- Finger grip that pulls a spring-loaded lock pin out of a folding drone arm.
- Datum: the flat face of the hinge that the grip rests on when latched.
- The pin's 5 mm stem comes through a 5.2 mm hole and ends in a shoulder flush with the face. Beyond it stands an M4 stud, threaded from 1.5 to 6.5 mm above the face.
- When latched, this part stops the pin's inward travel against the face.
- The spring holds it down with 4 N. Pulled out by 6 mm, it takes 9 N.
- Used by people in wet work gloves, several times a day.
- Exposed to pesticide and rinse water.
- Needed: 1,800 a year.

A gloved finger and thumb have to get behind this part and pull 9 N, so it needs a rim with space under it. The rim is 13 mm across and starts 2.5 mm above the hinge, on a 9 mm neck.

The neck's end is also the stop. At 9 mm it covers the 5.2 mm hole and lands on solid metal all round.

It is turned from 303 stainless bar, which cuts freely, stands the chemicals and needs no coating that fingers would wear off. The top edge has a 0.8 mm chamfer.

The M4 thread goes right through, which is simpler to tap than a blind hole. At 7 mm high the knob covers the stud's end by 0.5 mm, and all 5 mm of thread are engaged.

CAD program (build123d, mm):

```python
"""Lock knob."""

from build123d import *

LOCK_M = 4
KNOB_D, KNOB_H, KNOB_NECK, KNOB_NECK_H = 13, 7, 9, 2.5
UP = (Align.CENTER, Align.CENTER, Align.MIN)


def profile(points, plane=Plane.XZ, radius=0):
    """A closed outline, with its corners rounded if a radius is given."""
    with BuildSketch(plane) as sketch:
        with BuildLine():
            Polyline(*points, close=True)
        make_face()
        if radius:
            fillet(sketch.vertices(), radius)
    return sketch.sketch


def turned(points):
    """A solid of revolution about z from its outside profile."""
    revolve(profile([(0, points[0][1]), *points, (0, points[-1][1])]), axis=Axis.Z)


KNOB_PROFILE = [(KNOB_NECK / 2, 0), (KNOB_NECK / 2, KNOB_NECK_H), (KNOB_D / 2, KNOB_NECK_H), (KNOB_D / 2, KNOB_H - 0.8), (KNOB_D / 2 - 0.8, KNOB_H)]

with BuildPart() as knob:
    turned(KNOB_PROFILE)
    Cylinder(LOCK_M / 2, KNOB_H, align=UP, mode=Mode.SUBTRACT)

result = knob.part
```
